- Carries a gauge probe's clamp on the slide of a small vertical stage, in a tester that reads to a micrometre.
- Origin: middle of the slide's face; x out of the face, z up.
- Slide: 25 wide, 42 high, M3 threads 4.6 deep at y ±8, z ±12. The fixed half of the stage lies behind it and can stand up to z 24.
- Probe: vertical stem, 8 in diameter, axis at x 19, from z 8 to 62.
- Clamp: a flat plate 22 wide from x −17 to 27, underside at z 45, held by two M3 screws from above at x −3, y ±5.
- Force: the probe's spring pushes down with 0.7 N. Yield under it: less than 0.5 µm.
- Quantity: 60 a year.

The probe hangs 19 mm in front of the slide, so the bracket must resist bending. I mill it in one piece from C45: a plate 6 mm thick and 25 mm wide, with a 5 mm shelf running back over the stage.

The 0.7 N makes 13 N mm. From the upper screws to the clamp is 33 mm, and I = 25 × 6³/12 = 450 mm⁴. The plate turns by M·L/EI = 4.6 × 10⁻⁶, which at 19 mm is 0.09 µm.

The shelf gives the clamp 23 mm of support and puts its two M3 threads behind the plate, away from the probe. Its underside, at z 40, clears the stage's fixed half by 16 mm at the lowest setting.

At 6 mm, M3 × 10 screws enter the slide by 4 mm of its 4.6. Their heads end at x 9, 6 mm short of the stem. Nickel plating keeps rust off.

The part in build123d (millimetres):

```python
"""Probe bracket. The brief's origin, the middle of the slide's face, lies at x -14, y 0, z 116 here."""

from build123d import *

UP = (0, 0, 1)
RIGHT = (1, 0, 0)
BACK = (0, 1, 0)
BOTH = (-1, 1)
HANGING = (Align.CENTER, Align.CENTER, Align.MAX)
CLEARANCE = {3: 3.4, 4: 4.5, 5: 5.5, 6: 6.6, 8: 9}
STAGE_PLATE_X = (-45, -40)
STAGE_X = (STAGE_PLATE_X[1], -14)
STAGE_W = 25
STAGE_MID = 116
STAGE_HOLES = [(s * 8, STAGE_MID + t * 12) for s in BOTH for t in BOTH]
BRACKET_X, BRACKET_BOTTOM, BRACKET_TOP = (STAGE_X[1], -8), 96, 161
BRACKET_SHELF_X, BRACKET_SHELF_T = -31, 5
PROBE_CLAMP_SCREWS = [(-17, s * 5) for s in BOTH]


def at(point, axis=UP, x_dir=None):
    """The place whose z axis points along axis."""
    return Location(Plane(point, x_dir=x_dir or (BACK if abs(axis[0]) == 1 else RIGHT if axis[0] == 0 else UP), z_dir=axis))


def across(width):
    return -width / 2, width / 2


def block(x, y, z, mode=Mode.ADD):
    """A box between two values on each axis."""
    with Locations((min(x), min(y), min(z))):
        Box(abs(x[1] - x[0]), abs(y[1] - y[0]), abs(z[1] - z[0]), align=Align.MIN, mode=mode)


def bore(points, face, d, depth):
    """Flat-bottomed or through holes in the face that looks along face."""
    with Locations(*[at(p, face) for p in points]):
        Cylinder(d / 2, depth, align=HANGING, mode=Mode.SUBTRACT)


with BuildPart() as bracket:
    block(BRACKET_X, across(STAGE_W), (BRACKET_BOTTOM, BRACKET_TOP))
    block((BRACKET_SHELF_X, BRACKET_X[0]), across(STAGE_W), (BRACKET_TOP - BRACKET_SHELF_T, BRACKET_TOP))
    bore([(BRACKET_X[1], y, z) for y, z in STAGE_HOLES], RIGHT, CLEARANCE[3], BRACKET_X[1] - BRACKET_X[0])
    bore([(x, y, BRACKET_TOP) for x, y in PROBE_CLAMP_SCREWS], UP, 3, BRACKET_SHELF_T)

result = bracket.part
```
